Design the front cover of a wind turbine's alternator, which carries rotor and stator in rain, 3,000 a year. x runs aft along the rotor's axis from where this crosses the mast's.

- Two 6203 bearings (17 × 40 × 12) start at x = -69.5 and -54.5. The rear one takes 230 N of thrust toward the tail; the front one floats.
- Stator: 118.09 mm across, from x = -49 aft, behind a 3 mm rubber ring squeezed to 2.4. End turns, 42 to 54 mm from the axis, reach x = -61. Braking: 11 N m.
- The rotor runs 0.5 mm inside the stator.
- Its drum starts at x = -49, hollow within radius 30 to -38.
- Housing: from x = -37, 142 mm across, with an O-ring. Three 10-24 threads on radius 64.5 take screws 38.1 mm long.
- The hub turns ahead: stay behind x = -68, or within radius 24.5 behind -77.

The 0.5 mm running gap decides how this cover is made. It is die cast in A380 with stock on the seats. Stator seat, bearing seats and seam are then turned in one chucking, so they share one axis.

The stator is pressed into a 118 mm bore, 0.09 mm tight. The rear bearing's seat is 39.98 mm and holds its ring; the front one is 40 mm, so that ring can slide. Behind the rear bearing a 2.5 mm lip takes the thrust: 230 N over π × 40 × 2.5 = 314 mm² is 0.7 MPa.

The bearing boss reaches back into the hollow drum. Six gussets tie it to a 3 mm web, which clears the end turns by 2 mm.

A solid rim would be 12 mm thick at the seam and prone to pores, so it is cored from both sides between the screws. Screw heads sunk to x = -61 leave 14 mm of thread in the housing.

CAD program (CadQuery, mm):

```python
"""Face cover."""

import math
import cadquery as cq

EDGE = 0.5  # broken edges of turned pieces
DIE_STOCK = 0.5  # on the machined faces of die castings
DIE_DRAFT = 2
DIE_FILLET = 1
WEB_FILLET = 1.5  # where a boss or a rim meets a web
SEAT_FILLET = 0.6  # at the bottom of the bearing seat, as cast
FACE_CLIP = (42.5, 1.85, 1.75, 5.8, 3.9, 7)
SEAM_X = -37
SEAM_R = 71
FACE_X = -66
FACE_R = 68
FACE_WALL = 3
FACE_SCREWS = 3
FACE_SCREW_R = 64.5
FACE_SCREW_SEAT = -61
FACE_NOTCH = 8.5
FACE_RIB_R = 3.5
FACE_RIB_PROUD = 1.5
FACE_RIB_START = -64
FACE_RIB_END = (-43, -40)  # the bead runs out between these
FACE_FRONT_POCKET = (59, 65, 11)  # the rim is cored from both sides between the screw bosses: inner radius, outer radius, deep
FACE_BACK_POCKET = (62.5, 68, 14.5)
FACE_POCKET_DRAFT = 4
FACE_POCKET_CORNER = 2.3
FACE_BOSS_WIDTH = 12
FACE_GUSSETS = 6
FACE_GUSSET = (3, 12, 39, 2)  # thick, high at the boss, reach, high there
FACE_HOLE = 5.2
FACE_CORE = (4.4, 3.6)  # cored leads of the screw holes
STATOR_SEAT_STOCK = (0.3, 0.8)  # left by the draft, at the mouth and at the bottom
BEARING_SEAT_STOCK = (0.3, 1.2)
BOSS_LIP_STOCK = (0.5, 0.7)
SEAT_LEAD = (0.5, 1)  # lead-in of the bearing seats: wide, long; the stator seat's is half as wide and twice as long
BOSS_R = 24
BOSS_ROOT_R = 25
BOSS_FRONT = -76
BOSS_BACK = -40
BOSS_LIP_D = 34
MAIN_BEARING = (17, 24.4, 40, 12)  # 6203: bore, inner ring, outside, width
BEARING_BACK = -42.5
BEARING_PRESS = 0.02  # the rear main bearing, which takes the thrust while the front one floats
BEARING_WASHER = (17, 24, 1.5)
REAR_BEARING_X = BEARING_BACK - MAIN_BEARING[3]
FRONT_BEARING_X = REAR_BEARING_X - 2 * BEARING_WASHER[2] - MAIN_BEARING[3]
STATOR_R = 59
STATOR_FRONT = -49
SHOULDER_R = 56
FACE_WELL_R = 55.3  # at the bottom of the room for the end turns
ISOLATOR_T = 3
ISOLATOR_SQUEEZE = 0.6
STATOR_SEAT_X = STATOR_FRONT - ISOLATOR_T + ISOLATOR_SQUEEZE
FACE_TURNS = [k * 360 / FACE_SCREWS for k in range(FACE_SCREWS)]


def aft(x):
    """A plane across the x axis that faces the tail; its own x and y are y and z."""
    return cq.Plane(origin=(x, 0, 0), xDir=(0, 1, 0), normal=(1, 0, 0))


def turned(points):
    """A solid turned about the x axis from a closed outline through (x, r) or (x, r, corner radius)."""
    wire = cq.Wire.makePolygon([cq.Vector(p[0], p[1], 0) for p in points], close=True)
    for p in points:
        if len(p) > 2:
            corner = cq.Vector(p[0], p[1], 0)
            vertex = min(wire.Vertices(), key=lambda v: (v.Center() - corner).Length)
            wire = wire.fillet2D(p[2], [vertex])
    return cq.Workplane("XY").add(wire).toPending().revolve(360, (0, 0, 0), (1, 0, 0))


def face_radius(x):
    return FACE_R + (SEAM_R - FACE_R) * (x - FACE_X) / (SEAM_X - FACE_X)


def pocket_outline(x, inner, outer, inset):
    """The pocket opposite the first screw, between two screw bosses, drawn in by the draft."""
    inner, outer = inner + inset, outer - inset

    def corner(r):
        angle = math.pi / FACE_SCREWS - math.asin((FACE_BOSS_WIDTH / 2 + inset) / r)
        return r * math.sin(angle), -r * math.cos(angle)

    (y1, z1), (y2, z2) = corner(inner), corner(outer)
    wire = (
        cq.Workplane(aft(x))
        .moveTo(-y1, z1)
        .threePointArc((0, -inner), (y1, z1))
        .lineTo(y2, z2)
        .threePointArc((0, -outer), (-y2, z2))
        .close()
        .val()
    )
    return wire.fillet2D(FACE_POCKET_CORNER - inset, wire.Vertices())


def boss_outline(x, inset):
    """The bearing boss with its gussets, drawn in by the draft."""
    thick, _, reach, _ = FACE_GUSSET
    half, root, hollow = thick / 2 - inset, BOSS_ROOT_R - inset, WEB_FILLET + inset
    tip = reach - thick / 2
    foot = math.sqrt((root + hollow) ** 2 - (half + hollow) ** 2)  # where the gusset's side meets its fillet
    share = root / (root + hollow)
    side = (half + hollow) * share

    def at(k, u, v):
        a = math.radians(90 + k * 360 / FACE_GUSSETS)
        return u * math.cos(a) - v * math.sin(a), u * math.sin(a) + v * math.cos(a)

    path = cq.Workplane(aft(x)).moveTo(*at(0, foot, -half))
    for k in range(FACE_GUSSETS):
        path = (
            path.lineTo(*at(k, tip, -half))
            .tangentArcPoint(at(k, tip, half), relative=False)
            .lineTo(*at(k, foot, half))
            .tangentArcPoint(at(k, foot * share, side), relative=False)
            .tangentArcPoint(at(k + 1, foot * share, -side), relative=False)
            .tangentArcPoint(at(k + 1, foot, -half), relative=False)
        )
    return path.close().val()


def face_casting():
    """The face cover as the die leaves it, with stock on the seam and in the seats."""
    rim, seat, lip = ([r - left for left in stock] for r, stock in ((STATOR_R, STATOR_SEAT_STOCK), (MAIN_BEARING[2] / 2, BEARING_SEAT_STOCK), (BOSS_LIP_D / 2, BOSS_LIP_STOCK)))
    web, shoulder, seam, sunk = FACE_X + FACE_WALL, STATOR_SEAT_X + DIE_STOCK, SEAM_X + DIE_STOCK, FACE_RIB_R - FACE_RIB_PROUD
    _, high, reach, low = FACE_GUSSET
    slope = math.tan(math.radians(DIE_DRAFT))
    pocket_slope = math.tan(math.radians(FACE_POCKET_DRAFT))

    tools = []
    for mouth, way, bottom, (inner, outer, depth) in ((FACE_X, 1, ">X", FACE_FRONT_POCKET), (seam, -1, "<X", FACE_BACK_POCKET)):
        pocket = cq.Solid.makeLoft(
            [pocket_outline(mouth, inner, outer, 0), pocket_outline(mouth + way * depth, inner, outer, depth * pocket_slope)], True
        )
        tools.append(cq.Workplane(obj=pocket).faces(bottom).edges().fillet(DIE_FILLET))

    face = turned([(BOSS_FRONT, 0), (BOSS_FRONT, BOSS_R, DIE_FILLET), (FACE_X, BOSS_R + (FACE_X - BOSS_FRONT) * slope, WEB_FILLET), (FACE_X, FACE_R, DIE_FILLET),
                   (seam, face_radius(seam)), (seam, rim[0]), (shoulder, rim[1], DIE_FILLET), (shoulder, SHOULDER_R),
                   (web, FACE_WELL_R, WEB_FILLET), (web, 0)])
    # the bearing boss with its gussets
    boss = cq.Solid.makeLoft([boss_outline(web, 0), boss_outline(BOSS_BACK, (BOSS_BACK - web) * slope)], True)
    face = face.union(cq.Workplane(obj=boss))
    face = face.edges().filter(lambda e: abs(e.Center().x - web) < 0.01 and not e.IsClosed()).fillet(DIE_FILLET)
    face = face.cut(turned([(web + low, reach), (web + high, BOSS_R + (BOSS_BACK - web - high) * slope, WEB_FILLET), (BOSS_BACK, BOSS_R), (BOSS_BACK, reach)]))
    face = face.cut(turned([(BOSS_FRONT, 0), (BOSS_FRONT, seat[0]), (BEARING_BACK - DIE_STOCK, seat[1], SEAT_FILLET), (BEARING_BACK - DIE_STOCK, lip[0]),
                            (BOSS_BACK, lip[1]), (BOSS_BACK, 0)]))

    # a bead over each screw
    bead = cq.Workplane(obj=cq.Solid.makeLoft(
        [cq.Wire.makeCircle(FACE_RIB_R, cq.Vector(x, 0, face_radius(x) - sunk), cq.Vector(1, 0, 0)) for x in (FACE_RIB_START, seam)], True
    ))
    for turn in FACE_TURNS:
        face = face.union(bead.rotate((0, 0, 0), (1, 0, 0), turn))

    # notches for the screw heads
    deep = FACE_SCREW_SEAT - FACE_X
    wider = 2 * deep * pocket_slope
    tools.append(
        cq.Workplane(aft(FACE_SCREW_SEAT))
        .center(0, FACE_SCREW_R + FACE_NOTCH / 2)
        .slot2D(2 * FACE_NOTCH, FACE_NOTCH, 90)
        .workplane(offset=-deep)
        .slot2D(2 * FACE_NOTCH + wider, FACE_NOTCH + wider, 90)
        .loft(ruled=True)
    )
    for x, way in ((FACE_SCREW_SEAT, 1), (seam, -1)):
        tools.append(cq.Workplane(obj=cq.Solid.makeCone(
            FACE_CORE[0] / 2, FACE_CORE[1] / 2, (seam - FACE_SCREW_SEAT) / 2 - 0.5, cq.Vector(x, 0, FACE_SCREW_R), cq.Vector(way, 0, 0)
        )))
    for tool in tools:
        for turn in FACE_TURNS:
            face = face.cut(tool.rotate((0, 0, 0), (1, 0, 0), turn))
    return face


seat, groove, clip_x = MAIN_BEARING[2] / 2, FACE_CLIP[0] / 2, FRONT_BEARING_X - FACE_CLIP[1]
(crest, foot), tight = FACE_RIB_END, seat - BEARING_PRESS / 2
face = face_casting()
# Seats 40 H7 and 40 N7 for two 6203 bearings, groove to DIN 472
face = face.cut(turned([(BOSS_FRONT, 0), (BOSS_FRONT, seat + SEAT_LEAD[0]), (BOSS_FRONT + SEAT_LEAD[1], seat), (clip_x, seat), (clip_x, groove), (FRONT_BEARING_X, groove),
                        (FRONT_BEARING_X, seat), (REAR_BEARING_X - 1, seat), (REAR_BEARING_X, tight), (BEARING_BACK, tight), (BEARING_BACK, BOSS_LIP_D / 2),
                        (BOSS_BACK, BOSS_LIP_D / 2), (BOSS_BACK, 0)]))
# Stator seat and seam. The beads' ends are turned, as round ones would lock in the die
face = face.cut(turned([(STATOR_SEAT_X, SHOULDER_R - 1), (STATOR_SEAT_X, STATOR_R), (SEAM_X - 2 * SEAT_LEAD[1], STATOR_R), (SEAM_X, STATOR_R + SEAT_LEAD[0] / 2),
                        (SEAM_X, SEAM_R, EDGE), (foot, face_radius(foot) + 0.05), (crest, face_radius(crest) + FACE_RIB_PROUD + 0.05), (crest, SEAM_R + 5),
                        (SEAM_X + 2, SEAM_R + 5), (SEAM_X + 2, SHOULDER_R - 1)]))
face = face.cut(
    cq.Workplane(aft(FACE_X - 1))
    .polarArray(FACE_SCREW_R, 90, 360, FACE_SCREWS)
    .circle(FACE_HOLE / 2)
    .extrude(SEAM_X - FACE_X + 2)
)

result = face
```
